Under each fork tip of a pallet truck, two rollers run one behind the other in a small rocking carriage, so that both stay on the floor. This is the side member of that carriage; two make one. All sizes are in mm.

- The rollers are 82 in diameter and 60 wide, with axles 130 apart. Each axle is 62 long and has an M10 thread in both ends.
- The carriage rocks on a 20 mm pin midway between the axles, 41 above the floor. The pin runs in dry flanged bushes, 23 outside, with a 1.5 flange.
- The levers that carry the pin have inner faces 43 from the carriage's middle.
- One carriage carries 6.3 kN and rocks through 48 degrees with every lift.
- Floors are dry concrete.
- 80 pieces a year.

Width is what this part lacks. Its inner face lies on the axle ends at 31 mm and the lever starts at 43 mm. A 10 mm plate leaves 2 mm, of which the bush's flange takes 1.5. Nothing else may stand out, so the axle screws are countersunk flush.

The outline is a plain slot shape, 168 x 38 mm, laser cut from S355. Each plate carries 3.15 kN at the pin and half of that at each axle, so the middle sees 1.58 kN x 65 mm = 0.10 kNm. Across the 23 mm bush seat that makes about 55 MPa, which leaves room for floor joints. The 38 mm height also keeps the plate 22 mm off the floor.

The bush seats are reamed in pairs, so the pin runs true through both plates, and chamfered for the radius under the flange. Powder coat protects the rest.

CAD program (build123d, mm):

```python
"""Bogie plate. The origin is on the pin's axis in the inner face, 31 from the carriage's middle; Z points out to the lever."""

from build123d import *

PLATE = 10
BOGIE_PITCH = 130
BUSH_CHAMFER = 1.7
BOGIE_BUSH_SEAT = 23
CLEAR = {3: 3.4, 4: 4.5, 5: 5.5, 6: 6.6, 8: 9, 10: 11}  # ISO 273
SINK = {5: 11.2, 10: 22.4}  # countersinks for ISO 10642


def sunk(points, d, mouth, face):
    """Through holes, countersunk at 90 degrees from a face."""
    with Locations(*[Pos(p) * face for p in points]):
        CounterSinkHole(d / 2, mouth / 2, counter_sink_angle=90)


def bush_seats(points, d, face):
    """Seats for flanged bushes, chamfered for the radius under the flange."""
    sunk(points, d, d + 2 * BUSH_CHAMFER, face)


with BuildPart() as plate:
    with BuildSketch():
        SlotCenterToCenter(BOGIE_PITCH, 38)
    extrude(amount=PLATE)
    bush_seats([Vector()], BOGIE_BUSH_SEAT, Pos(0, 0, PLATE))
    sunk([Vector(k * BOGIE_PITCH / 2, 0) for k in (-1, 1)], CLEAR[10], SINK[10], Pos(0, 0, PLATE))

result = plate.part
```
